Twenty magnets are bonded inside a motor's steel cup, alternating in polarity, so they pull at each other while the adhesive cures. This part spaces them evenly and sets their depth. It also tells the rear cover which way round to sit, because that cover carries the position sensor's magnet ring.

- Cup: 54.8 mm bore, ending at a shoulder. Depths below are from that shoulder.
- Magnets: 15° of arc each at 18° pitch, 1.5 mm thick, from 0.8 to 10.3 mm.
- Stator: fixed, 25.5 mm radius.
- Rear cover: its spigot begins at 10.5 mm and can have one slot, 1.25 mm wide, reaching to 11.8 mm.
- Stays in the motor, bonded, at up to 100 °C.
- 50,000 a year.

The gaps between magnets are only 3° wide, 1.36 mm at the inner side, so the spacers must be slim, alike and not magnetic. Injection-moulded PA6 does that in one piece and stands 100 °C.

A ring 0.8 mm high rests on the cup's shoulder and stops the magnets at their depth. From it 20 fingers, 1.25 mm wide at the root, stand between them with about 0.06 mm to spare on each side. They are 7 mm long, enough to guide the 9.5 mm magnets, and taper by 0.5° a side to leave the mould and lead the magnets in.

One finger is 10.8 mm long. It passes the magnets and enters the cover's slot by 1.1 mm, so the cover fits at one angle only. Its taper gives it play there.

The inner side of the fingers lies at 26.1 mm radius, 0.6 mm clear of the stator. The outer side leaves room for adhesive.

The model, in build123d:

```python
"""Magnet cage. A ring that stops the magnets, with a finger between each two. Origin: the middle of the face that they stand on, 0.8 mm from the cup's shoulder; the shoulder lies toward +Z, and the fingers point to -Z."""

import math
from build123d import *

POLES = 20
STATOR_R, AIR_GAP = 25.5, 0.4
SHEETS, SHEET_T = 26, 0.35
STACK = SHEETS * SHEET_T
STACK_Z = 16.9
MAGNET_T = 1.5
MAGNET_LENGTH = 9.5
MAGNET_Z = STACK_Z + (STACK - MAGNET_LENGTH) / 2
BOND = 0.03
CUP_BORE_R = STATOR_R + AIR_GAP + MAGNET_T  # bored; the one seat of the cage, the magnets and the rear cover
CUP_SHOULDER_Z = 27
CAGE_Z = MAGNET_Z + MAGNET_LENGTH
CAGE_BORE_R, FINGER_WIDTH, FINGER_LENGTH, FINGER_DRAFT = 26.1, 1.25, 7, 0.5
KEY_LENGTH = 10.8
LEAD_IN = 0.3


def corners(sketch, *points):
    """The sketch's vertices that lie at these points."""
    return [v for v in sketch.vertices() if any(math.dist((v.X, v.Y), p) < 1e-4 for p in points)]


outside, high = CUP_BORE_R - BOND, CUP_SHOULDER_Z - CAGE_Z
deep = outside - BOND - CAGE_BORE_R
with BuildPart() as cage:
    with BuildSketch(Plane.XZ) as section:
        with Locations((CAGE_BORE_R - BOND, 0)):
            Rectangle(outside + BOND - CAGE_BORE_R, high, align=Align.MIN)
        chamfer(corners(section, (outside, high)), LEAD_IN / 2)
    revolve(axis=Axis.Z)
    for count, length in ((POLES, FINGER_LENGTH), (1, KEY_LENGTH)):
        with BuildSketch(-Plane.XY):
            with PolarLocations(CAGE_BORE_R + deep / 2, count):
                Rectangle(deep, FINGER_WIDTH)
        extrude(amount=length, taper=FINGER_DRAFT)

result = cage.part
```
